Design the stub axle that a port vehicle's wheel turns on. Distances run outward from the steering axis. It bolts to a steering knuckle with its face at 120 mm, a 126 mm pilot bore and eight M20 threads on a 226 mm circle; the brake's back plate shares these bolts. Two taper roller bearings sit on it: 140 mm bore with its back at 198, and 120 mm bore with its back at 370. A seal runs on a diameter of 170 beside the inner one. A gear hub from 370 to 407 mm must be kept from turning against 9 kNm. On half of the wheels a 60 mm drive shaft passes through. The tyre loads it with 115 kN at 285 mm, and with 35 kN sideways at a radius of 670 mm. 320 a year.

Bending is worst at the inner bearing's shoulder: 115 kN × 0.087 m + 35 kN × 0.67 m = 33 kNm. On 140 mm with a 67 mm bore that makes 130 MPa, and it changes sign, so I want tough steel: 42CrMo4, quenched and tempered before machining.

The flange is 274 mm across, and the shaft beyond the seal 140 or less. Cut from round bar, more than three quarters would go into chips, so the blank is forged, then turned, and the bearing seats are ground.

The seats step down outward, so the inner bearing slides on freely over the smaller seat. Past the outer seat, twelve half-round grooves hold the gear hub, and an M100 × 2 thread with a keyway takes the nut that sets both bearings. The flange has eight 22 mm bolt holes and four 16 mm dowel holes, reamed together with the knuckle. Inside, the bore has steps for the shaft's bushes and a seal.

CAD program (CadQuery, mm):

```python
"""Spindle. Machined from a quenched and tempered forging. A side force of 0.3 bends it with 130 MPa at the inner bearing's shoulder."""

import cadquery as cq

BUSH_L = 40
SHAFT_SEAL_D = 80
SHAFT_BUSH_D = 70
SHAFT_WAY_D = 67
KNUCKLE_FACE = 120
PILOT_D = 126
SPINDLE_FLANGE_D, SPINDLE_FLANGE_T, SPINDLE_BOLT_R, SPINDLE_BOLTS = 274, 25, 113, 8
SPINDLE_BORE, SEAL_LAND_D, SPINDLE_END = 65, 170, 432
SPLINES, SPLINE_D, SPLINE_R, SPLINE_OD = 12, 12, 57, 118  # half-round grooves that hold the ring gear against 9 kNm
DOWELS = 4
DOWEL_D = 16
SHOULDER_R, FLANGE_R, SEAL_SEAT = 2.5, 5, 12
SPINDLE_BACK = KNUCKLE_FACE - 15
CONE_PLAY = 0.03
INNER_SIZE, OUTER_SIZE = (140, 210, 56, 44), (120, 180, 48, 38)  # ISO 355 bearings 33028 and 33024: bore, outside, width, width of the cup
INNER_BEARING, OUTER_BEARING = 198, 370  # backs of the cones
RING_HUB_END = 407
THREAD_START = RING_HUB_END - 2
LOCK_THREAD = 100
KEYWAY_D, KEYWAY_R = 16, 51
BRAKE_PLATE = KNUCKLE_FACE + SPINDLE_FLANGE_T
CLEAR = {3: 3.4, 4: 4.5, 6: 6.6, 8: 9, 10: 11, 12: 13.5, 16: 17.5, 20: 22, 24: 26}  # clearance holes, ISO 273


def circle_at(radius, z):
    """Picks the circular edge of this radius at this height."""
    return lambda e: e.geomType() == "CIRCLE" and abs(e.radius() - radius) < 1e-3 and abs(e.Center().z - z) < 1e-3


INNER_SEAT_END, OUTER_SEAT_START = INNER_BEARING + INNER_SIZE[2] + 2, OUTER_BEARING - OUTER_SIZE[2] - 12

flange, bore, seal, bush, way = SPINDLE_FLANGE_D / 2, SPINDLE_BORE / 2, SHAFT_SEAL_D / 2, SHAFT_BUSH_D / 2, SHAFT_WAY_D / 2
pilot, land, spline, tip, back = (PILOT_D - 0.1) / 2, SEAL_LAND_D / 2, SPLINE_OD / 2, LOCK_THREAD / 2, SPINDLE_BACK
inner, outer = ((size[0] - CONE_PLAY) / 2 for size in (INNER_SIZE, OUTER_SIZE))
outside = [(pilot - 1, back), (pilot, back + 1), (pilot, KNUCKLE_FACE), (flange, KNUCKLE_FACE), (flange, BRAKE_PLATE), (land, BRAKE_PLATE), (land, INNER_BEARING - 2), (land - 1, INNER_BEARING),
           (inner, INNER_BEARING), (inner, INNER_SEAT_END), (outer, OUTER_SEAT_START), (outer, OUTER_BEARING - 2), (spline, OUTER_BEARING), (spline, THREAD_START - 1), (spline - 1, THREAD_START),
           (tip, THREAD_START), (tip, SPINDLE_END - 1.5), (tip - 1.5, SPINDLE_END)]
inside = [(bore + 1, SPINDLE_END), (bore, SPINDLE_END - 1), (bore, SPINDLE_END - 120), (way, SPINDLE_END - 122), (way, back + SEAL_SEAT + BUSH_L + 1), (bush, back + SEAL_SEAT + BUSH_L + 1),
          (bush, back + SEAL_SEAT + 1), (bush + 1, back + SEAL_SEAT), (seal, back + SEAL_SEAT), (seal, back + 1), (seal + 1, back)]

spindle = (
    cq.Workplane("XZ")
    .polyline(outside + inside)
    .close()
    .revolve(360, (0, 0), (0, 1))
    .edges()
    .filter(circle_at(land, BRAKE_PLATE))
    .fillet(FLANGE_R)
    .edges()
    .filter(circle_at(inner, INNER_BEARING))
    .fillet(SHOULDER_R)
)

# bolt and dowel holes in the flange
spindle = (
    spindle.copyWorkplane(cq.Workplane("XY", origin=(0, 0, BRAKE_PLATE)))
    .polarArray(SPINDLE_BOLT_R, 180 / SPINDLE_BOLTS, 360, SPINDLE_BOLTS)
    .hole(CLEAR[20])
    .polarArray(SPINDLE_BOLT_R, 0, 360, DOWELS)
    .hole(DOWEL_D)
)

# grooves for the ring gear
spindle = (
    spindle.copyWorkplane(cq.Workplane("XY", origin=(0, 0, OUTER_BEARING)))
    .polarArray(SPLINE_R, 0, 360, SPLINES)
    .circle(SPLINE_D / 2)
    .cutBlind(SPINDLE_END - OUTER_BEARING)
)

# keyway along the thread
spindle = (
    spindle.copyWorkplane(cq.Workplane("XY", origin=(0, 0, THREAD_START)))
    .moveTo(KEYWAY_R, 0)
    .circle(KEYWAY_D / 2)
    .cutBlind(SPINDLE_END - THREAD_START)
)

result = spindle
```
